A clear plastic shutter slides up and down through a slot in a counter top. Spilt drinks must not follow it into the cabinet below.

- Datum: the slot's centre, on the top's underside.
- The shutter is 248 mm wide and 4 mm thick.
- The slot is 256 x 8 mm with round ends.
- Solid blocks begin 132.5 mm from the centre at both ends.
- At the ends, slots for the tenons of the counter's screens break into this one. They are 22 mm wide, from its centre line inward, begin 120.5 mm from the centre, and are open down to the cabinet as far as the blocks.
- The shutter is held by the steel frame. As the top warms, the slot shifts by up to 1 mm across the shutter.
- The shutter travels 230 mm at 200 mm/s. Its drive gives 30 N, of which its weight takes 5 N.
- The top is acrylic; the seal is fitted from below before the top is laid.
- Coffee, milk, syrup and cleaners, at 15 to 35 °C.
- 400 a year.

The drive has some 25 N to spare, so the seal may touch the shutter but not grip it. A flat ring of EPDM, with an opening tighter than the shutter, can do this, if it is thin enough to fold. EPDM stands hot water and cleaners and stays soft.

A ring 2 mm thick with an opening of 248 x 3.94 mm neither slides nor seals surely. On a 4 mm shutter that is 0.03 mm of squeeze on each face, and none at the ends. The free rubber beside the shutter is 2 mm wide, so it is squeezed by 1.5%; at 4 MPa it presses with some 30 N on each face, and at a friction of 0.5 it drags with 30 N, more than the drive can spare. Yet sheet and cut stray by 0.1 mm or more, and the top by 1 mm, which opens a gap.

So the ring is 0.5 mm thick, with an opening of 245 x 1 mm. Its lip then laps the shutter by 1.5 mm all round and folds against it with some 3 N a face. When the top has shifted by 1 mm, one face keeps 0.5 mm of lap; on the other the lip must fold within 1 mm, and presses with some 13 N. At a friction of 0.5 the ring then drags with up to 8 N the way the folded lip points. The other way the shutter pushes the lip back into its fold, which presses it on harder, and it drags with some 12 N. The drive can spare both. But at a friction of 1, dry or sticky with syrup, it would drag with 50 N or more that way, and the shutter would stall. So the lip is rubbed with food-grade silicone grease once the ring is glued, and again whenever the shutter is cleaned.

Outside it measures 264 x 20 mm. Along the slot's sides this leaves 6 mm to glue under the top, and 4 mm at the ends, where the blocks allow no more. But where the screens' slots break in, there is no top to glue to, and the ring covers only 10 of their 22 mm: spills would run sideways past it into the cabinet. So the top's designer is asked to close each of these openings, from the shutter's slot to the block, with a plug of closed-cell foam set in silicone. It is 12 mm long, up to 22 mm wide and 7 mm high, and cut to clear the rounded root of the screen's tenon. It goes in before the ring, flush with the top's underside, so that the ring is glued to it too.

The outer corners have a 3 mm radius so that they don't peel, and those of the opening 0.4 mm so that they don't tear where the shutter spreads them.

It is laser cut from sheet; 400 a year don't call for a mould.

CAD program (FreeCAD, mm):

```python
"""Shutter wiper, glued under the slot in the counter top against spills. z = 1.5 is its lower face; the top's underside is at z = 2."""

import FreeCAD as App
import Part
from FreeCAD import Vector

BED = 2
SHUTTER_WIDE = 248
SHUTTER_THICK = 4
WIPER_LAP = 8
WIPER_THICK = 0.5
LIP_LAP = 1.5  # of the lip on the shutter, all round: it folds against it


def plate(x, y, low, r):
    """A plate centred on the z axis, x and y to each side; r is the radius of its corners."""
    box = Part.makeBox(2 * x, 2 * y, WIPER_THICK, Vector(-x, -y, low))
    upright = [e for e in box.Edges if e.BoundBox.ZLength > WIPER_THICK / 2]
    return box.makeFillet(r, upright)


x, y, low = SHUTTER_WIDE / 2, SHUTTER_THICK / 2, BED - WIPER_THICK
wiper = plate(x + WIPER_LAP, y + WIPER_LAP, low, 3)
wiper = wiper.cut(plate(x - LIP_LAP, y - LIP_LAP, low, 0.4))

result = wiper
Part.show(result)
```
